A press may close only when the robot's sprue arm is up. A fixed switch proves it by sensing this flag, which travels with the arm.

Datum: x forward from the kick rails' seat, y outward from the arm's datum line, z up from the traverse beam's underside, arm raised.
- The flag mounts on the outer edge of the arm's head, at y 68, z 118 to 130, with M4 threads at x 92 and 104, z 124.
- Switch: 8 mm across, looking forward from x 80.5, centred on y 102, z 157. It senses at up to 2 mm; set the gap to 1 mm.
- The signal must go once the arm has dropped about 7 mm.
- The switch sits behind a cover whose inner face is at x 85.5. The cover is open below from y 65 to 116. Its front has a notch for the arm's head, from y 65 to 76 and up to z 158.
- The arm moves at 4.5 m/s and may overrun upward by 26 mm.
- 300 a year.

How soon the signal goes depends on the flag's top edge, so I set that first: z 163, 6 mm above the switch's centre. A drop of about 7 mm uncovers the switch.

The target is a bar 13 mm high that runs out to y 110, so it covers the whole 8 mm face. It hangs on a stem 12 mm wide, from y 72 to 84, that comes up through the open underside of the cover. Its sensed face lies at x 81.5, 1 mm from the switch. With 2 mm sheet its back is at 83.5, which leaves 2 mm to the cover. Nothing widens above the bar, so it can overrun upward behind the cover. The flange reaches forward past the cover, but 26 mm up its top is at z 156, still 2 mm below the top of the cover's notch.

One bend turns the stem into a flange 12 mm high, as high as the head's edge, with two 4.5 mm holes.

DC01 steel suits an inductive switch. The part is laser-cut, bent and powder-coated.

The model, in build123d:

```python
"""Runner up flag."""

import math
from collections import defaultdict, namedtuple
from build123d import *

X, Y, Z = Vector(1, 0, 0), Vector(0, 1, 0), Vector(0, 0, 1)
Thread = namedtuple("Thread", "pitch clear sink head high key")
M = {3: Thread(0.5, 3.4, 6.5, 5.5, 3, 2.5), 4: Thread(0.7, 4.5, 8, 7, 4, 3), 5: Thread(0.8, 5.5, 9.5, 8.5, 5, 4),
     6: Thread(1, 6.6, 11, 10, 6, 5), 8: Thread(1.25, 9, 14.5, 13, 8, 6), 10: Thread(1.5, 11, 17.5, 16, 10, 8)}
THICK = 2
Guide = namedtuple("Guide", "rail_w rail_h pitch screw sink_d sink_h block_w block_l height gap across along thread")
G15 = Guide(15, 10, 40, 3, 6, 4.5, 32, 42, 16, 4, 25, 20, 4.5)
MOUNT_T = 15
Arm = namedtuple("Arm", "name side outer top travel face width head wide narrow wing wing_z")
RUNNER = Arm("runner", 1, 55, 1032, 380, 108, 30, 722, 174, 164, 111, (583, 622, 722))
PLATE_X0 = G15.height
PLATE_X1 = PLATE_X0 + MOUNT_T
CHANNEL_H = 3
UP_SENSOR_OUT = 47
UP_SENSOR_Z = 157
FLAG_X, FLAG_Z1 = 81.5, UP_SENSOR_Z + 6  # the arm-up switch senses a flag on the second stage's head
STAGE_X0 = PLATE_X1 - CHANNEL_H + G15.height
STAGE_D = 32
STAGE_X1 = STAGE_X0 + STAGE_D
SLIDE_X0 = STAGE_X1 + G15.height
SLIDE_Z0 = 130
COVER_Z0 = 147
HEAD_T = 12
HEAD_OUT = 13
HEAD_Z0 = SLIDE_Z0 - HEAD_T


def frame(at, z_dir=Z, x_dir=None):
    return Plane(origin=Vector(at), z_dir=z_dir, x_dir=x_dir).location


def rounds(points, way, d, length, mode=Mode.ADD):
    """Cylinders that start at the points and run along way."""
    with Locations(*[frame(p, way) for p in points]):
        Cylinder(d / 2, length, align=(Align.CENTER, Align.CENTER, Align.MIN), mode=mode)


def holes(points, way, d, depth):
    rounds(points, way, d, depth, Mode.SUBTRACT)


def folded(t, outward, *panels):
    """Bent sheet, inner radius t. Panels are the corners of its outer faces; outward is the side that the first one looks to.
    Each further panel is bent from the first earlier one that it meets; its other seams stay open."""
    panels = [[Vector(p) for p in panel] for panel in panels]
    sides = lambda panel: list(zip(panel, panel[1:] + panel[:1]))
    normal = lambda panel: sum((a.cross(b) for a, b in sides(panel)), Vector()).normalized()

    def shared(one, other):
        for i, (a, b) in enumerate(sides(one)):
            way = (b - a).normalized()
            for j, (c, d) in enumerate(sides(other)):
                low, high = sorted(((c - a).dot(way), (d - a).dot(way)))
                if (c - a).cross(way).length + (d - a).cross(way).length < 1e-6 and min(high, (b - a).length) - max(low, 0) > 1:
                    return i, j, (d - c).dot(way) > 0

    if normal(panels[0]).dot(outward) < 0:
        panels[0].reverse()
    trims, bends, solids = defaultdict(float), [], []
    for k, panel in enumerate(panels[1:], 1):
        parent, *seams = [n for n in range(k) if shared(panels[n], panel)]
        if shared(panels[parent], panel)[2]:
            panel.reverse()
        i, j, _ = shared(panels[parent], panel)
        n0, n1 = normal(panels[parent]), normal(panel)
        convex = n0.cross(n1).dot(sides(panels[parent])[i][1] - panels[parent][i]) > 0
        trims[parent, i] = trims[k, j] = (2 * t if convex else t) * math.tan(math.radians(n0.get_angle(n1)) / 2)
        bends.append((parent, i, k, j, convex))
        for n in seams:
            trims[k, shared(panels[n], panel)[1]] = t + 0.25
    flats = []
    for k, panel in enumerate(panels):
        ins = [normal(panel).cross((b - a).normalized()) for a, b in sides(panel)]
        flat = []
        for i, corner in enumerate(panel):
            u, v, a, b = ins[i - 1], ins[i], trims[k, (i - 1) % len(panel)], trims[k, i]
            c = u.dot(v)
            flat.append(corner + (u * (a - c * b) + v * (b - c * a)) / (1 - c * c))
        flats.append(flat)
        solids.append(Solid.extrude(Face(Wire.make_polygon(flat)), normal(panel) * -t))
    for parent, i, k, j, convex in bends:
        (a, b), (c, d), n0, n1 = sides(flats[parent])[i], sides(flats[k])[j], normal(panels[parent]), normal(panels[k])
        way = (b - a).normalized()
        start, end = max(0, (d - a).dot(way)), min((b - a).length, (c - a).dot(way))
        p0, p1 = a + way * start, d + way * (start - (d - a).dot(way))
        radius = 2 * t if convex else -t
        centre, middle = p0 - n0 * radius, (n0 + n1).normalized()
        rim = [Edge.make_three_point_arc(p0, centre + middle * radius, p1), Edge.make_line(p1, p1 - n1 * t),
               Edge.make_three_point_arc(p1 - n1 * t, centre + middle * (radius - t), p0 - n0 * t), Edge.make_line(p0 - n0 * t, p0)]
        solids.append(Solid.extrude(Face(Wire(rim)), way * (end - start)))
    add(solids)


def on(arm, x, v, z):
    return Vector(x, arm.side * v, z)


def flag_screws(arm):
    return [on(arm, x, arm.outer + HEAD_OUT, HEAD_Z0 + HEAD_T / 2) for x in (SLIDE_X0, arm.face - 4)]


arm = RUNNER

v0, v1, z = arm.outer + HEAD_OUT, arm.outer + UP_SENSOR_OUT + 8, COVER_Z0 + 3
with BuildPart() as part:
    folded(THICK, -X, [on(arm, FLAG_X, v, h) for v, h in ((v0, HEAD_Z0), (v0 + 16, HEAD_Z0), (v0 + 16, z), (v1, z), (v1, FLAG_Z1), (v0, FLAG_Z1))],
           [on(arm, x, v0, h) for x, h in ((FLAG_X, HEAD_Z0), (arm.face + 1, HEAD_Z0), (arm.face + 1, SLIDE_Z0), (FLAG_X, SLIDE_Z0))])
    holes(flag_screws(arm), arm.side * Y, M[4].clear, THICK)

result = part.part
```
